Spice is smashed in this fixed bowl by blades that sweep 98.8 mm, 5.2 mm above its underside (z = 0), and are fitted from above; it must hold 0.6 litre, wipe clean and resist acids and grit. Underneath it seats on four M4 threads at radius 23.5 mm and traps a 22 mm shaft seal, while a 12 mm rotating sleeve passes through the middle. A lid 110 mm outside and 107.6 mm inside comes down to z = 56 and should look flush: its sponge seal faces down at z = 77, between radii 49.5 and 53.8 mm, and needs 1.6 mm of squeeze, its lock tabs reach in to radius 51.8 mm, and their four counterparts, curved to radius 51.5 mm, are fixed to the bowl, which takes a 100 N lift; 20,000 a year.

A smooth, hard-wearing, acid-proof bowl points to 304 stainless. I draw it from 1.2 mm sheet in two steps with an anneal between, then roll in the neck and polish.

The body is 110 mm across to match the lid. The neck is 103 mm outside, so the lid's tabs clear it by 0.3 mm, and its 100.6 mm bore lets the blades pass with 0.9 mm a side. It ends at z = 78.6, which gives the seal its 1.6 mm squeeze, and its rim is rounded to spare the sponge. Body and neck meet in a 45 degree step with easy bends.

The floor's corner has a 9 mm outside radius. It draws well, leaves no sharp corner for powder, and clears the blades by 2.7 mm. The 14 mm centre hole leaves 1 mm round the sleeve and covers the seal's edge. To the rim the cup holds about 0.67 litre.

The model, in OpenSCAD:

```openscad
// Cup. The neck is rolled in; its bend widens the seam under the lid to a fine groove

$fn = 96;

M4_CLEAR = 4.5;
CUP_SCREW_R = 23.5;
CUP_D = 110;
CUP_H = 56;
CUP_CORNER = 9;
SEAM = 0.3;
WALL = 1.2;
NECK_D = 103;
STEP_BEND = 1.5;
CUP_HOLE = 14;
SEAL_Z = 21;
SEAL_SQUEEZE = 1.6;
NECK_H = SEAL_Z + SEAL_SQUEEZE;

ARC_STEP = 7.5;  // degrees per segment of a fillet
eps = 0.01;

outside = CUP_D / 2;
neck = NECK_D / 2;
top = CUP_H + NECK_H;
foot = CUP_H - SEAM - WALL;
inset = WALL * tan(45 / 2);
head = foot + outside - neck;

function unit(v) = v / norm(v);

// Points of the arc that rounds corner p between its neighbours a and b
function fillet(a, p, b, r) =
    let (
        u = unit(a - p),
        v = unit(b - p),
        half = acos(u * v) / 2,
        centre = p + unit(u + v) * r / sin(half),
        from = p + u * r / tan(half) - centre,
        start = atan2(from.y, from.x),
        sweep = sign(cross(v, u)) * (180 - 2 * half),
        steps = ceil(abs(sweep) / ARC_STEP)
    )
    [for (i = [0 : steps])
        let (angle = start + sweep * i / steps)
        centre + r * [cos(angle), sin(angle)]];

// Half section for a revolve; points: [radius, height, fillet radius], 0 for a sharp corner.
function section(points) =
    let (n = len(points), xy = [for (p = points) [p.x, p.y]])
    [for (i = [0 : n - 1])
        each points[i][2] > 0
            ? fillet(xy[(i + n - 1) % n], xy[i], xy[(i + 1) % n], points[i][2])
            : [xy[i]]];

module turned(points) {
    rotate_extrude($fn = 144)
        polygon(section(points));
}

module cup() {
    turned([
        [CUP_HOLE / 2, 0, 0],
        [outside, 0, CUP_CORNER],
        [outside, foot, STEP_BEND + WALL],
        [neck, head, STEP_BEND],
        [neck, top, 0.5],
        [neck - WALL, top, 0.5],
        [neck - WALL, head - inset, STEP_BEND + WALL],
        [outside - WALL, foot - inset, STEP_BEND],
        [outside - WALL, WALL, CUP_CORNER - WALL],
        [CUP_HOLE / 2, WALL, 0]
    ]);
}

module screw_holes() {
    for (angle = [0 : 90 : 270])
        rotate(angle)
            translate([CUP_SCREW_R, 0, -eps])
                cylinder(d = M4_CLEAR, h = WALL + 2 * eps);
}

difference() {
    cup();
    screw_holes();
}
```
